Behind the left door of a compressor cabinet sits the electric box, whose main switch must be worked and padlocked with the door shut. Heights are from the cabinet floor, sideways from the middle, depths from the outer face.
- Opening: 435 mm between the posts, up to a fixed panel at 605 mm.
- The switch's handle is centred 72 mm toward the front, at 270 mm. It is 58 mm long, makes a quarter turn and stands out 16 mm. Its square plate of 65 mm ends 3 mm deep.
- The box's lid, 384 mm wide, lies 17 mm deep; its screw heads stand 4 mm proud.
- Four more screws hold the box to the posts, 200 mm to each side, at 290 and 490 mm. Their heads, 9.1 mm wide, stand between 21 and 25 mm deep.
- A 10 mm foam pad is glued inside the door.
- The door stands on two welded 6 mm pins, 150 mm to each side and 17 mm deep, and lifts off.
- Key latches, 19 mm with 16 mm flats, sit 125 mm to each side at 555 mm.
- Side seals, 6 mm thick, meet the posts 25 mm deep and should be squeezed by a third.
- Yearly need: 400.

A square window of 73 mm lets the handle through. It leaves (73 - 58) / 2 = 7.5 mm round the turning handle and 4 mm round the plate behind. The switch can be turned and padlocked from outside, and the door comes away over the handle while the box stays shut.

Depth is tight here. The 1.2 mm sheet and 10 mm of foam end 11.2 mm deep, and the lid's screw heads begin at 17 - 4 = 13 mm, so 1.8 mm remain. The side lips are turned in by only 10.5 mm. That leaves 431 - 21 = 410 mm between them, and the 384 mm lid fits in with 13 mm on each side. The heads of the screws that hold the box stand in that gap. They reach 200 + 9.1 / 2 = 204.55 mm from the middle, 0.45 mm short of the lips at 205 mm, so the lips have no room to grow.

The door is a pan of DC01, 431 x 600 mm, laser-cut and folded. The sides are 21 mm deep, so a 6 mm seal is pressed to 4 mm. The bottom fold has two holes for the pins, and the latch holes have flats to keep the barrels from turning.

The part in FreeCAD (millimetres):

```python
"""Left door. The main switch's handle stands in its window."""

import math
import FreeCAD as App
import Part
from FreeCAD import Vector

UP = Vector(0, 0, 1)
BOTH = (-1, 1)
CAB_W = 595
FLOOR_Z = 605
POST_SIDE = 80
PANEL_T = 1.2
PANEL_DEPTH = 25
PANEL_GAP = 2
SIDE_W = CAB_W - 2 * (POST_SIDE + PANEL_GAP)
SIDE_SEAM_Z = 1210
DOOR_GAP = 5
SIDE_LATCH_X = 125
LATCH_DROP = 50
DOOR_PIN_X = 150
DOOR_PIN_IN = 17
DOOR_SIDE_DEPTH = 21
DOOR_LIP = 10.5
BOX_Z = 925
CHASSIS_Y = 20
DIN_RAIL_Y = 70
MAIN_SWITCH_Y, MAIN_SWITCH_Z = -72, BOX_Z + CHASSIS_Y - DIN_RAIL_Y
HANDLE_PLATE = 65


def oblong(x, y, width, height, t, radius=0):
    """A plate on z = 0, centred on (x, y), with rounded corners."""
    plate = Part.makeBox(width, height, t, Vector(x - width / 2, y - height / 2, 0))
    if radius:
        plate = plate.makeFillet(radius, [e for e in plate.Edges if abs(e.tangentAt(e.FirstParameter).z) > 0.99])
    return plate


def lines(*points):
    """Lines in XZ from point to point."""
    return Part.makePolygon([Vector(x, 0, z) for x, z in points]).Edges


def bend_arc(x, z, radius, side):
    """A quarter bend in XZ about (x, z), from its lowest (side -1) or highest (side 1) point to +x."""
    k = radius * math.sqrt(0.5)
    return Part.Arc(Vector(x, 0, z + side * radius), Vector(x + k, 0, z + side * k), Vector(x + radius, 0, z)).toShape()


def folded_wall(u, length, t, height, lip=0):
    """The wall on the +x side of a tray, its outer face on x = u, inside radius t; a lip folds inward."""
    bend = 2 * t
    x = u - bend
    top = height - bend if lip else height
    edges = [bend_arc(x, bend, bend, -1)] + lines((u, bend), (u, top))
    if lip:
        edges.append(bend_arc(x, top, bend, 1))
        edges += lines((x, height), (u - lip, height), (u - lip, height - t), (x, height - t))
        edges.append(bend_arc(x, top, t, 1))
    else:
        edges += lines((u, top), (u - t, top))
    edges += lines((u - t, top), (u - t, bend))
    edges.append(bend_arc(x, bend, t, -1))
    edges += lines((x, t), (x, 0))
    section = Part.Face(Part.Wire(edges))
    section.translate(Vector(0, -length / 2, 0))
    wall = section.extrude(Vector(0, length, 0))
    # the wall runs on to close the corner
    run = length + 2 * (t - 0.2)
    return wall.fuse(Part.makeBox(t, run, top - bend, Vector(u - t, -run / 2, bend))).removeSplitter()


def tray(length, width, t, walls):
    """A folded sheet, length x width outside, its face on z = 0, inside radius t, corners relieved.
    walls: (height, lip) for +x, +y, -x, -y."""
    bend = 2 * t
    plate = oblong(0, 0, length - 2 * bend, width - 2 * bend, t)
    solids = []
    for k, (height, lip) in enumerate(walls):
        across, along = (width, length) if k % 2 else (length, width)
        wall = folded_wall(across / 2, along - 2 * bend, t, height, lip)
        solids.append(wall.rotated(Vector(0, 0, 0), UP, 90 * k))
    return plate.multiFuse(solids).removeSplitter()


def door_height(seam_z):
    return seam_z - DOOR_GAP - FLOOR_Z


def door(width, seam_z, latch_x, pierced=()):
    """A lift-off door standing on y = 0; the lips of its sides carry seals, which bear on the posts."""
    height = door_height(seam_z)
    walls = [(DOOR_SIDE_DEPTH, DOOR_LIP), (PANEL_DEPTH, 0)] * 2
    panel = tray(width, height, PANEL_T, walls).translated(Vector(0, height / 2, 0))
    flatted = Part.makeCylinder(19.2 / 2, PANEL_T).common(oblong(0, 0, 16.2, 20, PANEL_T))
    cuts = list(pierced)
    for s in BOTH:
        cuts.append(flatted.translated(Vector(s * latch_x, seam_z - LATCH_DROP - FLOOR_Z, 0)))
        cuts.append(Part.makeCylinder(6.5 / 2, PANEL_T, Vector(s * DOOR_PIN_X, 0, DOOR_PIN_IN), Vector(0, 1, 0)))
    for c in cuts:
        panel = panel.cut(c)
    return panel.removeSplitter()


window = oblong(MAIN_SWITCH_Y, MAIN_SWITCH_Z - FLOOR_Z, HANDLE_PLATE + 8, HANDLE_PLATE + 8, PANEL_T, 8)
result = door(SIDE_W, SIDE_SEAM_Z, SIDE_LATCH_X, [window])
Part.show(result)
```
